- Passes the load of a rotor boom into a drone's wing, 500 mm from the centre. One shape serves both wings.
- Datum: leading edge; y aft along the chord, z down from the chord plane.
- Wing section at 518 mm: chord 232.6 mm, about 22 mm above and 10 mm below the chord plane. Skins and glue take the outer 1.34 mm.
- Spar: 22 mm tube at y 58, z -5.5. It must slide.
- Boom, 2° to the chord: two M4 screws from below, with seats at y 30.4, z 10.8 and y 172.3, z 5.9.
- Electrical socket 10 x 44 x 16 mm, its face at y 102.4, z 8.5. Leads arrive along the span. Above the socket a 3.5 mm signal lead runs on outboard at y 108, z -10.8, and in the right wing also a 2 mm antenna lead at y 103, z -11.5.
- Load, one rotor alone at 67 N: 27 N m about the spar, 163 N pull on a screw, 43 N sideways.
- 160 a year.

Screws, socket and spar all meet in one place, at a 2° angle to each other. A sintered PA12 rib takes them in one piece, without a tool.

I make it 36 mm wide for glue area. The 27 N m runs into the skins as about 3 N per mm round the section, which is under 0.1 MPa over that width. The section is constant and taken at the smaller, outboard end, so the rib fits either wing.

Inside it is hollow with a 1.6 mm wall. Solid material stays round the spar, at the screws and round the socket. Webs of 3 mm stiffen the rib ahead of the spar and behind the socket.

Two 11 mm posts come out through the lower skin, so that the boom clamps on them and not on the skin. Each holds an M4 heat-set insert, 6 mm long: 163 N over π x 5 x 6 = 94 mm² is 1.7 MPa. The spar's bore is 22.2 mm, for sliding. Sintering holds it only to about ±0.3 mm, so a bore that comes out tight is reamed to 22.2 mm before the rib is glued in. A window through both sides lets the leads reach the socket, and the others pass above it.

The model, in CadQuery:

```python
"""Boom rib."""

import math
import cadquery as cq

PANEL_GAP = 0.4  # between the faces of the socket and the boom's plug
SLIP = 0.2  # on diameter, for a tube or pin in a printed or cut hole
INSERT_LENGTH = {3: 4, 4: 6, 5: 8}
WING_Z, INCIDENCE = -25.5, 2
ROOT_CHORD, TAPER = 266, 0.08  # at x = 100; chord lost per mm of span
UPPER, LOWER, EDGE = (0.095, 0), (0.037, 0.8), 1.3  # depth / chord and fullness of the nose; half the trailing edge
SKIN, SKIN_BOND = 1.14, 0.2
RIB_INSET = SKIN + SKIN_BOND
SPAR_Y, SPAR_Z = 58, -5.5
INNER_SPAR = (22, 20)
BOOM_X = 500
BOOM_BOLTS = (30, 172)
BOOM_POST_Z = -13.6
BOOM_RIB = 36
BOOM_PLUG = (10, 44)
BOOM_PLUG_AT = (102, -13)
BOOM_SOCKET_LENGTH = 16
TO_WING = cq.Location((0, 0, 0), (1, 0, 0), -INCIDENCE) * cq.Location((0, 0, -WING_Z))


def depth_at(s, length, shape, edge):
    """Height of an airfoil's surface over its chord, at the share s of it."""
    naca = 2.969 * math.sqrt(s) - 1.26 * s - 3.516 * s ** 2 + 2.843 * s ** 3 - 1.036 * s ** 4
    return shape[0] * length * naca * (1 + shape[1] * (1 - s) ** 6) + edge * s


def surface(length, shape, edge, side, inset=0, end=1):
    """Points on one side of an airfoil, from its nose to the share end of its chord."""
    points = [(inset, 0)]
    for k in range(1, 13):
        s = end * (k / 12) ** 2
        slope = (depth_at(s + 1e-5, length, shape, edge) - depth_at(s - 1e-5, length, shape, edge)) / (2e-5 * length)
        normal = inset / math.hypot(1, slope)
        points.append((s * length + normal * slope * (k < 12), side * (depth_at(s, length, shape, edge) - normal)))
    return points


def chord(x):
    return ROOT_CHORD - TAPER * (abs(x) - 100)


def wing(width, inset, end, like):
    """A width of the wing about x = 0, with the section of station like all along."""
    upper = surface(chord(like), UPPER, EDGE, -1, inset, end)
    lower = surface(chord(like), LOWER, EDGE, 1, inset, end)
    knots = list(range(13))
    return (
        cq.Workplane("YZ", origin=(-width / 2, 0, 0))
        .spline(upper, parameters=knots)
        .lineTo(*lower[-1])
        .spline(lower[::-1], parameters=knots)
        .close()
        .extrude(width)
    )


BOOM_SOCKET = cq.Plane(TO_WING * cq.Location((0, BOOM_PLUG_AT[0], BOOM_PLUG_AT[1] - PANEL_GAP)))
BOOM_POSTS = [cq.Plane(TO_WING * cq.Location((0, y, BOOM_POST_Z))) for y in BOOM_BOLTS]
BOOM_POST_D = 11

like = BOOM_X + BOOM_RIB / 2
part = wing(BOOM_RIB, RIB_INSET, 0.93, like)

hollow = wing(BOOM_RIB + 2, RIB_INSET + 1.6, 0.88, like)
for y, width in ((SPAR_Y, INNER_SPAR[0] + 4), *((y, 12) for y in BOOM_BOLTS), (146, 2)):
    hollow = hollow.cut(cq.Workplane("XY", origin=(0, y, 0)).box(16, width, 60))
for y0, y1 in ((-5, 72), (146, 240)):
    hollow = hollow.cut(cq.Workplane("XY", origin=(0, (y0 + y1) / 2, 0)).box(3, y1 - y0, 60))

# the socket's seat, with a window for its leads and those that pass above it
seat = (
    cq.Workplane(BOOM_SOCKET)
    .workplane(offset=-40)
    .rect(BOOM_PLUG[0] + 3.4, BOOM_PLUG[1] + 3.4)
    .extrude(45)
)
window = (
    cq.Workplane(BOOM_SOCKET)
    .workplane(offset=-40)
    .rect(BOOM_RIB, BOOM_PLUG[1] - 8)
    .extrude(35)
)
part = part.cut(hollow.cut(seat.cut(window)))

for post in BOOM_POSTS:
    part = part.union(cq.Workplane(post).circle(BOOM_POST_D / 2).extrude(-6))
    # the seat of a heat-set insert, and room for the screw's tip
    part = part.cut(cq.Workplane(post).circle((4 + 1) / 2).extrude(-(INSERT_LENGTH[4] + 4)))

spar = (
    cq.Workplane("YZ", origin=(-BOOM_RIB / 2, SPAR_Y, SPAR_Z))
    .circle((INNER_SPAR[0] + SLIP) / 2)
    .extrude(BOOM_RIB)
)
socket = (
    cq.Workplane(BOOM_SOCKET)
    .workplane(offset=-BOOM_SOCKET_LENGTH)
    .placeSketch(cq.Sketch().rect(BOOM_PLUG[0] + SLIP, BOOM_PLUG[1] + SLIP).vertices().fillet(2))
    .extrude(BOOM_SOCKET_LENGTH + 5)
)

result = part.cut(spar).cut(socket)
```
